This is the foot of a small pan-tilt mount used on classroom robots. Dimensions are from the centre of the foot, on the deck's surface.

- Deck: flat and closed, with four M2.5 threads on a 40 mm square, screwed from above. Nothing may stand below the deck's surface.
- Posts: four hexagon standoffs, 5.5 mm across flats, on a 30 mm square on top. Each has an M3 thread 9 mm deep in its lower end.
- A servo case, 12.1 × 22.6 mm (long side along y), hangs over the centre, 1.8 mm above the posts' feet. Its flat lead, 3.4 × 1.1 mm, leaves at the -y end and must turn back under the case.
- That lead and a second one leave over the +y side. A light pull on them must not reach the servos.
- Load: 30 N down, or 5 N sideways 86 mm above the deck.
- Room: 55 mm square.
- 200 a year, indoors.

The closed deck rules out screw heads underneath, so the standoffs are held by countersunk M3 screws sunk 0.1 mm below the face. The plate is 2.5 mm thick, which leaves about 0.7 mm of straight hole above each countersink. It is printed solid in PLA, flat on its mounting face, because the heads bear in that material.

The deck screws go through octagonal ears 9.5 mm across, with 3 mm holes. The ears bring the foot to 49.5 mm.

With 1.8 mm under the servo, a closed plate would leave its 1.1 mm lead only 0.7 mm to spare where it turns back. A 24.5 mm square window lets it dip into the plate's thickness and leaves a frame 7.75 mm wide.

On the +y bar, two printed clips, 5.4 mm long at the foot and 3.3 mm at the top, pinch the leads' edges and share their middle jaw. Their hooks slope at 45° underneath, so they print without support.

The part in CadQuery (millimetres):

```python
"""Bottom plate."""

import math
import cadquery as cq

BASE_SCREW = (3, 10, 6.72, 1.86, 2)  # ISO 10642 M3x10
M3_CLEAR = 3.4
LEAD_IN = 0.4
BED_EDGE = 0.3  # chamfer of edges on the print bed
GRID = 10
PLATE_T = 2.5
FRAME_W, EAR_PITCH, EAR_W, EAR_HOLE = 40, 4 * GRID, 9.5, 3
WINDOW_W, CORNER = 24.5, 2.5
POST_PITCH = 3 * GRID
SINK = 0.1  # of the countersunk heads below the mounting face
WIRE_D, WIRE_PITCH = 1.1, 1.15
LEAD_W = 2 * WIRE_PITCH + WIRE_D
CLIP_L, CLIP_H, CLIP_JAW, CLIP_ROOT, HOOK_H, HOOK_W = 6, 2.1, 1.2, 0.6, 0.6, 0.5  # printed clips; their hooks press 0.1 into a lead's outer wires
PAN_CLIP_X, TILT_CLIP_X, BASE_CLIP_Y = -8, -3, 19.5  # on the back of the bottom plate


def cut_corners(length, width, corner):
    """Outline of a rectangle with its corners cut at 45 degrees."""
    x, y = length / 2, width / 2
    half = [(x, corner - y), (x, y - corner), (x - corner, y), (corner - x, y)]
    return half + [(-u, -v) for u, v in half]


def lead_clip():
    """Two jaws that hook over a flat lead and pinch its edges. The lead lies on y = 0 and runs along z; one end slopes at 45 degrees."""
    half, hook = LEAD_W / 2, LEAD_W / 2 - HOOK_W
    slope = (
        cq.Workplane("YZ")
        .polyline([(-CLIP_ROOT, 0), (CLIP_H, 0), (CLIP_H, CLIP_H + CLIP_ROOT)])
        .close()
        .extrude(half + 2 * CLIP_JAW, both=True)
    )
    return (
        cq.Workplane("XY")
        .polyline([(half, -CLIP_ROOT), (half + CLIP_JAW, -CLIP_ROOT), (half + CLIP_JAW, CLIP_H), (hook + LEAD_IN, CLIP_H),
                   (hook, CLIP_H - LEAD_IN), (hook, HOOK_H + HOOK_W), (half, HOOK_H)])
        .close()
        .extrude(CLIP_L)
        .mirror("YZ", union=True)
        .cut(slope)
    )


window = cut_corners(WINDOW_W, WINDOW_W, CORNER)
outline = (
    cq.Sketch()
    .rect(FRAME_W, FRAME_W)
    .rect(EAR_PITCH * math.sqrt(2), EAR_W, angle=45)
    .rect(EAR_PITCH * math.sqrt(2), EAR_W, angle=-45)
    .rarray(EAR_PITCH, EAR_PITCH, 2, 2)
    .regularPolygon(EAR_W / 2 / math.cos(math.pi / 8), 8, angle=22.5)
    .reset()
    .polygon(window + window[:1], mode="s")
    .clean()
)

plate = (
    cq.Workplane("XY")
    .placeSketch(outline)
    .extrude(PLATE_T)
    .faces("<Z")
    .edges()
    .chamfer(BED_EDGE)
    .faces("<Z")
    .workplane(origin=(0, 0, 0))
    .rarray(EAR_PITCH, EAR_PITCH, 2, 2)
    .hole(EAR_HOLE)
    # Countersinks for ISO 10642 M3, so that the plate lies flat
    .faces("<Z")
    .workplane(origin=(0, 0, 0))
    .rarray(POST_PITCH, POST_PITCH, 2, 2)
    .cskHole(M3_CLEAR, BASE_SCREW[2] + 2 * SINK, 90)
)

# Clips that relieve the leads of a pull on their plugs
clip = lead_clip().rotate((0, 0, 0), (1, 0, 0), 90)
for x in (PAN_CLIP_X, TILT_CLIP_X):
    plate = plate.union(clip.translate((x, BASE_CLIP_Y, PLATE_T)))

result = plate
```
